To hang a cutter on a robot's arm, a removable pin goes through two steel bosses with 35 mm bores, one at each side of the arm. From the middle of the joint, the arm's head fills the space to ±80 mm; the near boss ends at 105 mm, the far one at 123 mm, and an M10 bolt crosses the far boss at 111 mm to hold the pin. Cutting on one side loads one boss with up to 75 kN, with shocks. Crews pull the pin on site, often dirty, and the works makes 80 a year.

The pin bends where it leaves the arm. The far boss is the worse, being 43 mm long: from the arm's face to its middle are 21.5 mm, so 75 kN gives up to 1,613 N m, and 1,613 N m / 4,100 mm³ = 393 MPa. The head needs bar of 50 mm, and tempered 42CrMo4 of that thickness yields at 650 MPa or more, 1.65 times as much, which leaves room for shocks. The pin is turned from bar and blackened.

Its shank is 34.7 mm, 0.3 mm under the bores, so it still slides when dirty. A head of 48 mm diameter and 8 mm thickness stops it against the near boss. The shank is 232 mm long and stands 4 mm out of the far boss, where it can be driven back.

The 11 mm cross hole is 16 mm from the end, where little of the bending is left. The M10 bolt through it keeps the pin from sliding and turning, and carries none of the arm's load.

The part in CadQuery (millimetres):

```python
"""Carrier pin, along Z from the outer face of its head; the middle of the joint is at z = 113, and the far boss lies beyond it."""

import cadquery as cq

LEAD = 0.8  # lead-in chamfer of bores, spigots and shaft ends
CLEAR = {5: 5.5, 6: 6.6, 8: 9, 10: 11, 12: 13.5, 16: 17.5}  # ISO 273 clearance holes
CUT_PLAY = 0.3
CHEEK_Y = 80
CHEEK_T = 15
CARRIER_PIN_D = 35
BOSS_T = 10
LOCK_Z = 31

BOSS_Y, LOCK_Y = CHEEK_Y + CHEEK_T + BOSS_T, CHEEK_Y + LOCK_Z
CARRIER_PIN_HEAD = 8
CROSS_BOLT_Z = CARRIER_PIN_HEAD + BOSS_Y + LOCK_Y
CARRIER_PIN = [(48, CARRIER_PIN_HEAD), (CARRIER_PIN_D - CUT_PLAY, BOSS_Y + LOCK_Y + 16)]

(head_d, head_length), (shank_d, shank_length) = CARRIER_PIN

pin = (
    cq.Workplane("XY")
    .circle(head_d / 2)
    .extrude(head_length)
    .edges("%CIRCLE")
    .chamfer(LEAD)
    .faces(">Z")
    .workplane()
    .circle(shank_d / 2)
    .extrude(shank_length)
    .faces(">Z")
    .edges()
    .chamfer(LEAD)
)

cross_hole = (
    cq.Workplane("YZ", origin=(0, 0, CROSS_BOLT_Z))
    .circle(CLEAR[10] / 2)
    .extrude(shank_d, both=True)
)

result = pin.cut(cross_hole)
```
